The results printer sits in the roof of a benchtop analyzer and must lift out by hand. Design what holds it.

The printer is 150 mm wide, 168 mm deep and 64 mm high, and weighs 0.69 kg. It only rests in place. Two cables of 3 mm leave its back and go down into the case.

The roof is a 3 mm moulded cover of PC-ABS V-0 over the computer and its circuit boards. At its underside it has an opening 172 mm wide and 203 mm deep, corners 8.5 mm. From the opening's front left corner, an arc of 66.5 mm radius about a point 93.5 mm right and 150.5 mm back bows the rear edge out by 14 mm. The opening's walls lean outward by 25° toward the top. Below the cover's top face, 65 mm are free.

Use is indoors, with paper changed from above. Volume is 1,000 a year.

This is a deep tub with a rim, so at 1,000 a year I mould it in PC-ABS V-0 with 3 mm walls and 2° draft. It hangs by its rim on the cover and needs no screws; the printer weighs only 7 N. Plain ABS would be cheaper, but it burns on once lit, and the tub closes the roof over live electronics. The cover's walls are 3 mm too, so its V-0 grade serves for both.

The rim laps the cover by 4 mm or more all round. A 1.5 mm round under it strengthens the corner, and the opening's leaning walls clear that round.

The floor lies 55 mm below the rim's top, so the 64 mm printer stands 9 mm proud and its paper comes out freely. At the floor the well is about 161 × 192 mm, which leaves 24 mm of its depth for cables and fingers. A conical scoop, 16 mm deep at 45°, fills the arc at the rear and lets fingers in behind the printer. A 20 mm hole in the floor passes both cables.

CAD program (build123d, mm):

```python
"""Printer tray, moulded in PC-ABS V-0 like the cover. x runs right, y back and z up. The cover's top face lies at z = 476; the front left corner of its opening, taken sharp at the underside, lies at x = -154.5, y = 11.5."""

import math
from build123d import *

X, Y, Z = Vector(1, 0, 0), Vector(0, 1, 0), Vector(0, 0, 1)
CUT = Mode.SUBTRACT
HEIGHT = 476
WALL = 3
CORNER_R = WALL / 2
TRAY_RIM = (-164, 26, 0, 236)  # printer tray: x, x, y, y
TRAY_WELL, TRAY_DEEP = (-154, 17, 12, 214), 58
TRAY_SCOOP, TRAY_CORNER, TRAY_LUG_Y = (-61, 162, 66), (3, 220), 32  # the finger scoop's centre and radius; the rim's cut-back corner; the lug on its right edge


def peg(start, way, d, length):
    return Solid.make_cylinder(d / 2, length, Plane(Vector(start), z_dir=way))


def bore(starts, way, d, depth, lead=0):
    """Holes, with a lead-in chamfer at the mouth."""
    add([peg(start, way, d, depth) for start in starts], mode=CUT)
    if lead:
        add([Solid.make_cone(d / 2 + lead, d / 2, lead, Plane(Vector(start), z_dir=way)) for start in starts], mode=CUT)


def outline(corners):
    """A face through corners (x, y) or (x, y, radius)."""
    points, ends = [Vector(*c[:2]) for c in corners], []
    for k, corner in enumerate(corners):
        here, radius = points[k], corner[2] if len(corner) > 2 else 0
        back, ahead = (points[k - 1] - here).normalized(), (points[(k + 1) % len(points)] - here).normalized()
        half = math.acos(max(-1, min(1, back.dot(ahead)))) / 2
        reach = radius / math.tan(half)
        middle = here + (back + ahead).normalized() * (radius / math.sin(half) - radius) if radius else None
        ends.append((here + back * reach, middle, here + ahead * reach))
    edges = []
    for (start, middle, end), following in zip(ends, ends[1:] + ends[:1]):
        if middle is not None:
            edges.append(Edge.make_three_point_arc(start, middle, end))
        if (following[0] - end).length > 1e-6:
            edges.append(Edge.make_line(end, following[0]))
    return Face(Wire(edges))


def rectangle(x0, x1, y0, y1, radius=0):
    return outline([(x0, y0, radius), (x1, y0, radius), (x1, y1, radius), (x0, y1, radius)])


def grown(face, by):
    return Face(face.outer_wire().offset_2d(by, kind=Kind.INTERSECTION)) if by else face


PLANES = {"x": (Plane.YZ, X), "y": (Plane.XZ, Y), "z": (Plane.XY, Z)}


def prism(face, axis, start, end, draft=0):
    """A sketch in (y, z), (x, z) or (x, y), extruded along the third axis; with draft it narrows toward the end."""
    plane, way = PLANES[axis]
    body = Solid.extrude(face.moved(Pos(way * start) * plane.location), way * (end - start))
    if not draft:
        return body
    walls = [f for f in body.faces() if abs(f.normal_at().dot(way)) < 0.5]
    return body.draft(walls, Plane(way * start, z_dir=way * (end - start)), draft)


def printer_well(inset=0):
    body = prism(grown(rectangle(*TRAY_WELL, 8), -inset), "z", HEIGHT + inset, HEIGHT + WALL - TRAY_DEEP + inset, 2)
    x, y, r = TRAY_SCOOP
    r, deep = r - inset * math.sqrt(2), 20
    return body.fillet(5 - inset, body.faces().sort_by(Axis.Z)[0].edges()) + Solid.make_cone(r - deep, r + inset, deep + inset, Plane((x, y, HEIGHT - deep)))


PRINTER_LEAD = (-40, 199, 20)  # x, y and size of the hole for its cables

(x0, x1, front, rear), (step_x, step_y) = TRAY_RIM, TRAY_CORNER
rim = outline([(x0, front, 5), (x1, front, 5), (x1, step_y, 3), (step_x, step_y, 2), (step_x, rear, 3), (x0, rear, 5)])
with BuildPart() as tray:
    add([prism(face, "z", HEIGHT, HEIGHT + WALL, 15) for face in (rim, rectangle(x1 - 5, x1 + 2.5, TRAY_LUG_Y - 3, TRAY_LUG_Y + 3, 1.5))])
    add(printer_well())
    fillet(tray.faces().filter_by(Plane.XY).sort_by(Axis.Z)[1].inner_wires()[0].edges(), CORNER_R)  # under the rim
    add(printer_well(WALL), mode=CUT)
    for a, b in ((x0 + 2, x0 + 24), (x0 + 32, x1 - 45)):  # the raised back edge
        add(prism(rectangle(a, b, rear - 5, rear - 2, 1), "z", HEIGHT + WALL - 1, HEIGHT + WALL + 3, 3))
    bore([(*PRINTER_LEAD[:2], HEIGHT - TRAY_DEEP)], Z, PRINTER_LEAD[2], 3 * WALL)

result = tray.part
```
